Design the grip by which a camper lifts a hot pot lid with bare fingers. The lid weighs 17 g and sits over boiling water.

The datum is the upper face of a shallow dish in the lid's centre, z = 0. The dish is 45 mm across at its floor and 1.5 mm deep. In its middle is a 16 mm hole, whose edge turns down into a collar with a rounded mouth. The collar ends at z = -1.2 and is 16.7 mm across outside.

The grip is fitted once, by hand, from above, and must then stay in when pulled or pushed. It should cover the hole and not turn in it. Packed canisters come up to z = -8, and the bag leaves 34 mm above the dish, where the grip will often be squashed. Food steam touches it. We need 30,000 a year.

Silicone suits all of this: it conducts little heat, stands steam, and springs back after being squashed in the bag. The tab is compression moulded in one piece.

On top is a tongue 12 mm wide, 3 mm thick and 14.5 mm high, with a shallow finger dimple on each face. It rises from a disc 45 mm across and 1.2 mm thick, which covers the hole and stops the tab being pushed through. A fine ridge round the tongue is the mould's joint.

The neck is 16.5 mm, so the hole squeezes it by 0.25 mm a side and keeps it from turning. Below it a 19 mm button overlaps the hole by 1.5 mm a side. A solid button would have to be compressed to enter. This one has a 12.5 mm hollow, so its section is 161 mm² against the hole's 201, and it can fold through. Its tip tapers to 15 mm to find the hole, and it ends at z = -4.8, clear of the canisters.

The part in CadQuery (millimetres):

```python
"""Lid tab. Silicone grip: disc, dimpled tongue, and a hollow button that holds under the lid's collar."""

import cadquery as cq

LID_HOLE_D, COLLAR_H = 16, 1.2  # the hole's edge is plunged, so that the tab bears on a radius
DISC_D, DISC_T, DISC_FILLET = 45, 1.2, 0.8
TONGUE_W, TONGUE_H, TONGUE_FILLET = 12, 14.5, 0.5
TONGUE_T = 3
DIMPLE_D, DIMPLE_DEPTH = 8, 0.7
SEAM_Z, SEAM_PROUD = 4.5, 0.15
NECK_D = LID_HOLE_D + 0.5  # drawn free; the collar squeezes it, which seals it and stops it turning
NECK_H, BUTTON_DROP = COLLAR_H + 0.2, 0.4  # the shoulder falls outward: its rim springs out 0.6 below the collar
BUTTON_D, BUTTON_H, BUTTON_FILLET = 19, 3.4, 0.3
BUTTON_TIP_D, BUTTON_LEAD = 15, 2.5  # the cone enters the collar
HOLLOW_D = 12.5  # the button folds into it on its way in; it also clears a canister's 7/16 inch valve

grip_z = DISC_T + TONGUE_H - TONGUE_W / 2
tip_z = -NECK_H - BUTTON_H
ball_r = (DIMPLE_D ** 2 / 4 + DIMPLE_DEPTH ** 2) / (2 * DIMPLE_DEPTH)

tongue = (
    cq.Workplane("XZ", origin=(0, TONGUE_T / 2, 0))
    .moveTo(-TONGUE_W / 2, 0)
    .lineTo(TONGUE_W / 2, 0)
    .lineTo(TONGUE_W / 2, grip_z)
    .threePointArc((0, grip_z + TONGUE_W / 2), (-TONGUE_W / 2, grip_z))
    .close()
    .extrude(TONGUE_T)
    .faces("|Y").edges("not <Z").fillet(TONGUE_FILLET)
)
dimples = (
    cq.Workplane("XY")
    .pushPoints([(0, side * (TONGUE_T / 2 - DIMPLE_DEPTH + ball_r), grip_z) for side in (1, -1)])
    .sphere(ball_r)
)
disc = cq.Workplane("XY").circle(DISC_D / 2).extrude(DISC_T).faces(">Z").edges().fillet(DISC_FILLET)

root = cq.selectors.BoxSelector(
    (-TONGUE_W / 2 - 1, -TONGUE_T / 2 - 1, DISC_T - 0.1),
    (TONGUE_W / 2 + 1, TONGUE_T / 2 + 1, DISC_T + 0.1),
    boundingbox=True,
)
tab = tongue.cut(dimples).union(disc).edges(root).fillet(TONGUE_FILLET)

seam = (
    cq.Workplane("XY", origin=(0, 0, DISC_T + SEAM_Z))
    .box(TONGUE_W + 2 * SEAM_PROUD, TONGUE_T + 2 * SEAM_PROUD, 2 * SEAM_PROUD)
    .edges("|Z").fillet(TONGUE_FILLET + SEAM_PROUD)
)

# every corner between the axis and the button's full diameter is rounded
button = (
    cq.Sketch()
    .polygon([
        (0, 0), (HOLLOW_D / 2, 0), (HOLLOW_D / 2, tip_z), (BUTTON_TIP_D / 2, tip_z),
        (BUTTON_D / 2, tip_z + BUTTON_LEAD), (BUTTON_D / 2, -NECK_H - BUTTON_DROP), (NECK_D / 2, -NECK_H),
        (NECK_D / 2, 0), (BUTTON_D / 2, 0), (BUTTON_D / 2, DISC_T), (0, DISC_T), (0, 0),
    ])
    .vertices(cq.selectors.BoxSelector((0.1, tip_z - 1, -1), (BUTTON_D / 2 - 0.1, DISC_T + 1, 1)))
    .fillet(BUTTON_FILLET)
    .reset()
)
plug = cq.Workplane("XZ").placeSketch(button).revolve(360, (0, 0, 0), (0, 1, 0))

result = tab.union(seam).union(plug)
```
